Each track frame hangs on three posts that stand out from the hull's side wall. The wall is mild steel, 3.4 mm thick, and too thin to take a post's bending by itself. Design the piece that spreads it.

The post has a 20 mm pilot, which passes your piece and a 20.3 mm hole in the wall. Above the pilot is a 50 mm shoulder that rests on your piece. Worst load: 2.5 kN across the post, 75 mm from the wall, so 188 N m in any direction. The wall is flat for 65 mm round the post's centre. A roller turns 20 mm off the wall, 50 mm above that centre. Everything is outdoors, in water and grit, and is coated together with the hull. We need 360 a year.

The job is to carry 188 N m from a 50 mm shoulder into a 3.4 mm wall. A ring of diameter d takes a moment M with a line load of M / (πd²/4). At 50 mm that is 96 N/mm; at 110 mm it falls to 20 N/mm. So the pad is a disc of 110 mm, which stays within the 65 mm of flat wall.

It is 6.35 mm thick, nearly twice the wall, so that it stays stiff out to its edge, and the roller still clears it. A round pad needs no turning to position, and suits a load from any direction.

The 20.3 mm hole lets the pilot through with 0.15 mm all round, so the post itself centres the pad for welding. Mild steel S235 welds to the wall without special care. The disc is laser-cut and tumbled, then powder-coated with the welded hull.

CAD program (FreeCAD, mm):

```python
"""Post pad."""

import FreeCAD as App
import Part
from FreeCAD import Vector

PLATE_T = 6.35
POST_PILOT = 20
POST_PAD_D = 110

doubler = Part.makeCylinder(POST_PAD_D / 2, PLATE_T)
doubler = doubler.cut(Part.makeCylinder((POST_PILOT + 0.3) / 2, PLATE_T))

result = doubler
Part.show(result)
```
